- Cylindrical wall of an upright vessel where a wire-mesh pad takes most of the oil out of compressed helium.
- Datum: the lower head's rim. The upper head's rim lies at 183 mm. Both heads are 84.6 mm across outside and enter the shell.
- A 12.7 mm inlet tube comes in radially from the rear at 85 mm.
- The mesh pad, 83 mm in diameter, lies between two perforated discs of 83.5 mm. The lower disc starts at 113 mm, the upper one ends at 157. Gas has to enter below them.
- Room around the axis: 98 mm across.
- 21 bar in service, 27.5 bar at proof test; helium and oil inside, room air outside.
- 1,500 vessels a year.

A straight cylinder with one hole needs no forming, so I saw it from S235 tube, 88.9 × 2.5 mm, which welds readily. It is painted outside once the vessel is welded.

- **Bore:** 83.9 mm, which lets the discs slide in with 0.4 mm of play.
- **Ends:** each is counterbored to 84.9 mm, 6 mm deep. The 0.5 mm shoulder sets the head's height, and the head backs the weld. This makes the tube 183 + 12 = 195 mm long.
- **Inlet:** a 12.8 mm hole, 0.1 mm wider than the tube for brazing. Its upper edge lies 22 mm under the lower disc, so the gas can spread before it rises through the mesh.
- **Strength at proof pressure:** the plain wall sees 2.75 × 86.4 / 5 = 48 MPa, the thinned ends 2.75 × 86.9 / 4 = 60. The hole's edge is worst, at roughly 2.5 × 48 = 120 MPa, against a yield of 235.

The model, in build123d:

```python
"""Bulk separator shell. Its lower end is on z = 0, so the lower head's rim, the brief's datum, lies at z = 6; the rear is toward +y."""

from math import cos, radians, sin
from build123d import *

X, Y, Z = Vector(1, 0, 0), Vector(0, 1, 0), Vector(0, 0, 1)
ON = (Align.CENTER, Align.CENTER, Align.MIN)
BRAZE_GAP = 0.1
CASTOR_H = 70
BASE_T = 3
DECK = CASTOR_H + BASE_T
SHELL_D = 180
SHELL_WALL = 4
SHELL_Z = 135
SHELL_L = 370
SHELL_LAND = 1
SHELL_PIN_D = 6
SHELL_PIN_ANGLES = (90, 210, 330)
FRAME_PIN_Z = -19
SCROLL_Z = 470
LOWER_BEARING_Z = 171
DISCHARGE_Z = 418
TERMINAL_Z = 408
DISCHARGE_STUB = (18, 46)
TERMINAL_COLLAR = (42, 12)
VESSEL_WALL = 2.5
VESSEL_FOOT = 10
LARGE_D, LARGE_HEAD_H, SMALL_D, SMALL_HEAD_H = 127, 34, 88.9, 26
HEAD_LAP, HEAD_SEAT = 6, 0.5  # each head sits in a counterbore of its shell and backs the seam: depth, shoulder
VESSEL_Z = DECK + VESSEL_FOOT
ACCUMULATOR_L = 190
BULK_L = 195
BULK_INLET_Z = 200
MIST_L = 234
ADSORBER_L = 315
ADSORBER_INLET_Z = 127
SUPPLY_Z = 403.5
HALF = (12.7, 0.9, 25)


def along(point, way=Z, across=None):
    """A place whose z axis points along way; on upright faces its y axis points up."""
    way = Vector(way)
    return Location(Plane(Vector(point), across or (X if abs(way.Z) > 0.999 else Z.cross(way)), way))


def polar(radius, angle):
    return Vector(radius * cos(radians(angle)), radius * sin(radians(angle)), 0)


def boss(points, way, d, length, mode=Mode.ADD):
    with Locations(*[along(point, way) for point in points]):
        Cylinder(d / 2, length, align=ON, mode=mode)


def drill(points, way, d, depth):
    boss(points, way, d, depth, Mode.SUBTRACT)


def drill_size(d):
    return round(20 * d) / 20


def bore(*steps):
    """A stepped bore on the z axis; each step is (diameter, from, to)."""
    for d, z0, z1 in steps:
        drill([(0, 0, min(z0, z1))], Z, d, abs(z1 - z0))


def ring(outside, inside, length):
    with BuildPart() as part:
        Cylinder(outside / 2, length, align=ON)
        bore((inside, 0, length))
    return part.part


def tube_shell(d, wall, length, ports):
    """The cylinder of a vessel; ports are (height, way, hole)."""
    with BuildPart() as shell:
        add(ring(d, d - 2 * wall, length))
        for z, way, hole in ports:
            drill([Z * z], way, hole, d)
    return shell.part


def shell_pins(z):
    """Where each pin is flush with the shell, and the way in."""
    return [(polar(SHELL_D / 2, angle) + Z * z, polar(-1, angle)) for angle in SHELL_PIN_ANGLES]


SHELL_PINS = shell_pins(LOWER_BEARING_Z) + shell_pins(SCROLL_Z + FRAME_PIN_Z)


def port(tube):
    return drill_size(tube[0] + BRAZE_GAP)


SHELLS = {  # diameter, wall, length, ports
    "pump": (SHELL_D, SHELL_WALL + SHELL_LAND, SHELL_L, [(z - SHELL_Z, way, d + BRAZE_GAP) for z, way, d in ((DISCHARGE_Z, X, DISCHARGE_STUB[0]), (TERMINAL_Z, -X, TERMINAL_COLLAR[0]))]
             + [(mouth.Z - SHELL_Z, -way, SHELL_PIN_D + 0.2) for mouth, way in SHELL_PINS]),
    "accumulator": (LARGE_D, VESSEL_WALL, ACCUMULATOR_L, []),
    "mist separator": (LARGE_D, VESSEL_WALL, MIST_L, []),
    "bulk separator": (SMALL_D, VESSEL_WALL, BULK_L, [(BULK_INLET_Z - VESSEL_Z - SMALL_HEAD_H, Y, port(HALF))]),
    "adsorber": (LARGE_D, VESSEL_WALL, ADSORBER_L, [(z - DECK - BASE_T - LARGE_HEAD_H, way, 19.1) for z, way in ((ADSORBER_INLET_Z, -Y), (SUPPLY_Z, Y))]),
}
name = "bulk separator"

d, wall, length, _ = SHELLS[name]
with BuildPart() as shell:
    add(tube_shell(*SHELLS[name]))
    drill([Z * z for z in (0, length - HEAD_LAP)], Z, d - 2 * (wall - HEAD_SEAT), HEAD_LAP)

result = shell.part
```
